This part turns the worm shaft of a rotary table, driven by up to 20 N on a grip 34 mm off the axis, and it also centres the reading dial, which the user turns to zero and fixes with an M4 radial screw. From the shaft's shoulder outward there is a 9.97 mm seat 18 mm long, with a 3 mm key 10 mm long centred at 8 mm, and then an M10 thread for a 20 mm washer and a nut; inward lie shaft nuts and a collar, up to 25 mm across, from 0.7 to 18.7 mm. The dial has a 40 mm bore and spans 18.7 mm inward to 1.3 mm outward, with its screw 2.2 mm inward, the grip's M6 screw has 12 mm of thread left for this part, and 2,000 are made a year.

The dial and the shaft nuts need the same length of shaft, so the wheel puts one round the other. A hollow spigot, 39.95 mm outside and 27 mm inside, reaches 13.5 mm inward over the nuts and carries the dial. Its 6.5 mm wall backs the dial's set screw.

The wheel is turned from free-cutting steel and chromed. Its 10 mm bore is 18 mm long, so the nut clamps it against the shoulder. The key carries 20 × 34 / 5 = 136 N, which is little for a 3 mm key.

The rim is 82 mm across and 13 mm thick. That gives the grip's screw its full 12 mm of thread, with 4 mm of steel outside the hole. The rim starts 11.7 mm from the dial, which leaves room for fingers to set it. A dish 8 mm deep sinks the washer and part of the nut; its 48 mm floor lets a socket in.

The model, in FreeCAD:

```python
"""Handwheel: z runs outward from the hub's face next to the dial; the shaft's shoulder is at z = -1.5."""

import FreeCAD as App
import Part
from FreeCAD import Vector

SLIP = 0.05
EDGE = 0.5  # chamfer of turned edges
HANDWHEEL_D, HANDWHEEL_HUB_D, HANDWHEEL_HUB_L, HANDWHEEL_RIM_L = 82, 55, 11.5, 13
DISH_D, DISH_FLOOR_D, DISH_DEPTH = 57, 48, 8
DIAL_BORE, SPIGOT_L, NUT_ROOM_D, SEAT_D, SEAT_L = 40, 15, 27, 10, 18
KEY_W = 3
KEY_HUB_DEPTH = 1.4
CRANK_R = 34
HANDWHEEL_L = HANDWHEEL_HUB_L + HANDWHEEL_RIM_L


def section(*corners):
    """The half section of a turned piece, from corners (diameter, z) or (diameter, z, chamfer)."""
    points = [Vector(corner[0] / 2, 0, corner[1]) for corner in corners]
    outline = []
    for i, corner in enumerate(corners):
        point = points[i]
        if len(corner) == 3:
            size = corner[2]
            before = points[i - 1] - point
            after = points[(i + 1) % len(points)] - point
            outline.append(point + before * (size / before.Length))
            outline.append(point + after * (size / after.Length))
        else:
            outline.append(point)
    return Part.Face(Part.makePolygon(outline + [outline[0]]))


floor = HANDWHEEL_L - DISH_DEPTH
profile = section((NUT_ROOM_D, -SPIGOT_L), (DIAL_BORE - SLIP, -SPIGOT_L, EDGE), (DIAL_BORE - SLIP, 0), (HANDWHEEL_HUB_D, 0, EDGE),
                  (HANDWHEEL_HUB_D, HANDWHEEL_HUB_L), (HANDWHEEL_D, HANDWHEEL_HUB_L, 1), (HANDWHEEL_D, HANDWHEEL_L, 1), (DISH_D, HANDWHEEL_L),
                  (DISH_FLOOR_D, floor), (SEAT_D, floor), (SEAT_D, floor - SEAT_L, 0.3), (NUT_ROOM_D, floor - SEAT_L))
wheel = profile.revolve(Vector(0, 0, 0), Vector(0, 0, 1), 360)

keyway = Part.makeBox(SEAT_D / 2 + KEY_HUB_DEPTH, KEY_W, SEAT_L, Vector(0, -KEY_W / 2, floor - SEAT_L))
wheel = wheel.cut(keyway)

crank_hole = Part.makeCylinder(3, HANDWHEEL_L, Vector(CRANK_R, 0, 0))
wheel = wheel.cut(crank_hole)

result = wheel
Part.show(result)
```
